The last gear of a servo is also its output shaft: 1.47 N·m in short stalls, a third of that lasting. From the underside of its lower bearing (9 mm outside, z = 0 to 3, on a fixed post), an upper bearing with a 6 mm bore spans z = 10.7 to 13.7. An 11-tooth pinion, module 0.5, 20°, shifted by +0.3, drives it from 11 mm away, with teeth from z = 2.2 to 8.3; above these a 14.5 mm wheel turns on the same axis. The housing leaves a 17.7 mm circle. A horn fits a 25-tooth spline, 5.9 mm across, ending at z = 18.9 and tapped M3. A 5 mm sensor coupler with a 1.6 mm key 3 mm off the axis, toward the pinion at mid-travel, sits at z = 3.3 to 5.7, and opposite the key a 2.5 mm stop pin stands 5.8 mm off the axis, up to z = 10.3. Travel is ±95°; 40,000 a year.

The centres leave 33 teeth. Shifted by -0.3 they measure 17.2 mm over the tips and just fit the housing.

Brass is turned, hobbed and drilled without heat treatment. The teeth take 1,470 / 8.25 = 178 N on a 5.2 mm face. With a form factor of 0.28 that is 245 MPa, near yield, so it suits short stalls only. The lasting load gives a third of it.

The lower bearing fits inside the hub, 11 mm outside, which saves height. The shoulder is 6.8 mm across, to pass beside the 14.5 mm wheel, and stops 0.2 mm short of the upper bearing.

A round groove, 5.3 mm across, parts the journal from the spline. With the M3 thread inside, stall torque twists it at 56 MPa.

The stop pin's hole leaves only 0.4 mm of metal to the tooth roots. It lies opposite the pinion, beside teeth that never mesh within ±95°. The keyway lies on the other side of the axis, so the sensor can be fitted one way only.

The part in CadQuery (millimetres):

```python
"""Output gear. Here z = 0 lies 0.9 above the underside of the lower bearing, from which the brief measures."""

import math
import cadquery as cq

EDGE, LEAD_IN = 0.2, 0.3  # broken edges, and the chamfers that start a fit
MODULES = (0.3, 0.3, 0.3, 0.5)  # from the motor to the output
WHEEL_TEETH = (51, 49, 47, 33)
PRESSURE_ANGLE = 20
SHIFT = 0.3  # pinions +, wheels -
BACKLASH = (0.06, 0.06, 0.06, 0.03)  # off the wheels; the fine meshes leave room for the moulded centres
WHEEL_W = (1, 1.6, 2, 5.2)
OUTPUT_Z = 1.4
OUTPUT_PLAY = 0.2
STOP_PIN_D, STOP_PIN_Z, STOP_PIN_L, STOP_PIN_R = 2.5, 3.6, 5.8, 5.8
PIN_PRESS = 0.02  # the stop pin in its hole
UPPER_BEARING, UPPER_BEARING_Z = (6, 10, 3, 7.2, 8.8), 9.8  # MR106ZZ
LOWER_BEARING, LOWER_BEARING_Z = (5, 9, 3, 6, 8), -0.9  # MR95ZZ
BEARING_PLAY = 0.01
SPLINE_TEETH = 25
SPLINE_D = 5.9
SPLINE_ROOT_D = 5.4
SPLINE_TOP_Z = 18
SPLINE_LEAD_IN = 0.5
NECK_D, NECK_Z, NECK_R, NECK_SLOPE = 5.3, 13.4, 0.5, 30  # a round groove, whose lower flank leads the journal into its bearing
OUTPUT_HUB_D, OUTPUT_RELIEF_D, CENTRE_TAP_DEPTH = 11, 7.8, 7
SHOULDER_D, JOURNAL_D = 6.8, UPPER_BEARING[0] - BEARING_PLAY
COUPLER_D = 5
COUPLER_L = 2.4
COUPLER_Z = 2.4
KEY_D = 1.6
KEY_X = -3
CENTRE_SCREW = (3, 6, 5, 1.7)
M3_PITCH = 0.5


def level(z):
    return cq.Workplane("XY", origin=(0, 0, z))


def polar(radius, degrees):
    return radius * math.cos(math.radians(degrees)), radius * math.sin(math.radians(degrees))


def seat(d, depth, lead_in=LEAD_IN):
    """The room of a blind hole, with its chamfered mouth on z = 0."""
    return (
        cq.Workplane("XZ")
        .polyline([(0, 0), (d / 2 + lead_in, 0), (d / 2, lead_in), (d / 2, depth), (0, depth)])
        .close()
        .revolve(360, (0, 0), (0, 1))
    )


def tip_d(module, teeth, shift):
    return module * (teeth + 2 + 2 * shift)


def toothed(module, teeth, shift, backlash=0):
    """An involute spur gear's outline, with a tooth on +x."""
    # One arc for each flank, and no fillet at its root
    alpha, pitch, pitch_r = math.radians(PRESSURE_ANGLE), 360 / teeth, module * teeth / 2
    base_r, root_r, tip_r = pitch_r * math.cos(alpha), pitch_r + module * (shift - 1.25), tip_d(module, teeth, shift) / 2
    foot_r = max(root_r, base_r)
    middle_r = (foot_r + tip_r) / 2
    half = (module * (math.pi / 2 + 2 * shift * math.tan(alpha)) - backlash) / (2 * pitch_r) + math.tan(alpha) - alpha
    rolls = [math.acos(base_r / r) for r in (foot_r, middle_r, tip_r)]
    foot, middle, tip = [math.degrees(half - math.tan(roll) + roll) for roll in rolls]
    outline = cq.Workplane("XY").moveTo(*polar(root_r, -foot))
    for k in range(teeth):
        centre = k * pitch
        if foot_r > root_r:
            outline = outline.lineTo(*polar(foot_r, centre - foot))
        outline = (
            outline.threePointArc(polar(middle_r, centre - middle), polar(tip_r, centre - tip))
            .threePointArc(polar(tip_r, centre), polar(tip_r, centre + tip))
            .threePointArc(polar(middle_r, centre + middle), polar(foot_r, centre + foot))
        )
        if foot_r > root_r:
            outline = outline.lineTo(*polar(root_r, centre + foot))
        outline = outline.threePointArc(polar(root_r, centre + pitch / 2), polar(root_r, centre + pitch - foot))
    return outline.close()


def spline(play=0):
    """The corners of the 25T spline, or with play those of its socket."""
    tooth = ((-0.4, SPLINE_ROOT_D), (-0.1, SPLINE_D), (0.1, SPLINE_D), (0.4, SPLINE_ROOT_D))
    return [polar((d + play) / 2, 360 * (k + share) / SPLINE_TEETH) for k in range(SPLINE_TEETH) for share, d in tooth]


def wheel_outline(mesh):
    return toothed(MODULES[mesh], WHEEL_TEETH[mesh], -SHIFT, BACKLASH[mesh])


shoulder_top = UPPER_BEARING_Z - OUTPUT_PLAY

# Hub, shoulder and journal
gear = (
    level(LOWER_BEARING_Z)
    .circle(OUTPUT_HUB_D / 2)
    .extrude(OUTPUT_Z - LOWER_BEARING_Z)
    .faces("<Z")
    .edges()
    .chamfer(EDGE)
    .union(level(OUTPUT_Z).circle(SHOULDER_D / 2).extrude(shoulder_top - OUTPUT_Z))
    .union(level(shoulder_top).circle(JOURNAL_D / 2).extrude(NECK_Z - shoulder_top))
)

# Teeth and spline
gear = gear.union(wheel_outline(3).extrude(WHEEL_W[3]).translate((0, 0, OUTPUT_Z))).union(
    level(NECK_Z).polyline(spline()).close().extrude(SPLINE_TOP_Z - NECK_Z)
)

# Neck, and the spline's lead-in
slot_x, slot_z = polar(NECK_R, NECK_SLOPE - 90)
neck = (
    cq.Workplane("XZ")
    .moveTo(NECK_D / 2 + NECK_R + slot_x, NECK_Z + slot_z)
    .slot2D(4 * NECK_R, 2 * NECK_R, NECK_SLOPE - 90)
    .revolve(360, (0, 0), (0, 1))
)
lead_in = (
    cq.Workplane("XZ")
    .moveTo(SPLINE_D / 2 - SPLINE_LEAD_IN, SPLINE_TOP_Z)
    .lineTo(SPLINE_D / 2 + EDGE, SPLINE_TOP_Z - SPLINE_LEAD_IN - EDGE)
    .lineTo(SPLINE_D / 2 + EDGE, SPLINE_TOP_Z)
    .close()
    .revolve(360, (0, 0), (0, 1))
)
gear = gear.cut(neck).cut(lead_in)

# Seats of the lower bearing and the coupler, and the M3 tap's hole
gear = (
    gear.cut(seat(LOWER_BEARING[1] + BEARING_PLAY, LOWER_BEARING[2]).translate((0, 0, LOWER_BEARING_Z)))
    .cut(level(LOWER_BEARING_Z).circle(OUTPUT_RELIEF_D / 2).extrude(COUPLER_Z - LOWER_BEARING_Z))
    .cut(seat(COUPLER_D, COUPLER_L).translate((0, 0, COUPLER_Z)))
    .cut(level(LOWER_BEARING_Z).circle((CENTRE_SCREW[0] - M3_PITCH) / 2).extrude(SPLINE_TOP_Z - LOWER_BEARING_Z))
    .cut(level(SPLINE_TOP_Z).circle(CENTRE_SCREW[0] / 2).extrude(-CENTRE_TAP_DEPTH))
)

# The coupler's keyway, and the stop pin's hole beside the teeth that never mesh
gear = gear.cut(level(COUPLER_Z).moveTo(KEY_X, 0).circle(KEY_D / 2).extrude(COUPLER_L)).cut(
    level(STOP_PIN_Z).moveTo(STOP_PIN_R, 0).circle((STOP_PIN_D - PIN_PRESS) / 2).extrude(STOP_PIN_L)
)

result = gear
```
